A light closing spring is needed for a check valve that handles hot acid. No metal is allowed, coated or not: virgin fluoropolymer only.

It sits in a cup of 21.6 mm bore. Take the cup's floor as datum. The opposite wall is at 32 mm with the valve shut and at 27 mm with it open. That wall has a central hole with a mouth of 16 or 18 mm, depending on the valve, which the spring must bridge.

All the liquid comes in from round the spring and leaves through that hole, so the spring must let it through: at least 120 mm² at every point, also when open.

Force: 0.5 to 0.8 N shut, under 2.5 N open. It works 50 times a minute round the clock, up to 100 °C, and is replaced yearly. 600 a year.

PFA is allowed in the liquid and can be machined, so the spring is a turned tube with a helix cut through its wall.

The tube is 21 mm outside, which clears the cup and rests on 1.5 mm of wall round the 18 mm mouth. Its bore is 14 mm, or 154 mm², the narrowest point of the way through.

Four turns at 7 mm pitch with 4 mm gaps leave coils 3 mm high and 3.5 mm wide. Three coils are free between the end rings and each can sink by one gap, 12 mm in all, so the spring is solid at 23 mm, below the 27 mm it works down to. Along any line down the wall the gaps add up to 16 mm. When open, 8 mm of gap remains: 8 x π x 14 = 350 mm² between the coils.

It is 35 mm long when free. At an estimated 0.22 N/mm, 3 mm of preload gives 0.66 N and full lift 1.8 N. That is at room temperature. At 100 °C PFA keeps less than half its stiffness, so the spring as drawn closes with under 0.33 N, at least 0.17 N short of the 0.5 N needed. No other size cures this: 0.5 N hot means over 1 N cold, above the 0.8 N allowed. Nor does another material: PTFE, FEP and PVDF also lose over half their stiffness, and metal is barred. So the lead engineer must choose before any are made. Either the band counts at room temperature, and the valve makes do with under 0.33 N at 100 °C; or 0.5 N counts at 100 °C, and the valve must bear over 1 N shut when cold and, with 3 mm of preload, over 2.6 N open, which is above the 2.5 N limit too. The coils must then be sized from the rate measured at the temperature chosen. The rate and its loss by hot creep need a test. Closed rings at both ends let it stand square.

The model, in CadQuery:

```python
"""Valve spring. A coil between two closed end rings, at its free length; the shut valve shortens it by the preload."""

import cadquery as cq

VALVE_ROOM = 38
POPPET_T = 6
SPRING_D, SPRING_BORE, SPRING_PITCH, SPRING_GAP, SPRING_TURNS, PRELOAD = 21, 14, 7, 4, 4, 3  # the liquid passes between the coils
SPRING_L = VALVE_ROOM - POPPET_T + PRELOAD
SPRING_END = (SPRING_L - SPRING_TURNS * SPRING_PITCH - SPRING_GAP) / 2

radius = (SPRING_D + SPRING_BORE) / 4
helix = cq.Wire.makeHelix(SPRING_PITCH, SPRING_PITCH, radius)
gap = (
    cq.Workplane("XZ")
    .center(radius, 0)
    .rect((SPRING_D - SPRING_BORE) / 2 + 1, SPRING_GAP)
    .sweep(helix, isFrenet=True)
)

spring = cq.Workplane("XY").circle(SPRING_D / 2).circle(SPRING_BORE / 2).extrude(SPRING_L)
for k in range(SPRING_TURNS):
    spring = spring.cut(gap.translate((0, 0, SPRING_END + SPRING_GAP / 2 + k * SPRING_PITCH)))

result = spring
```
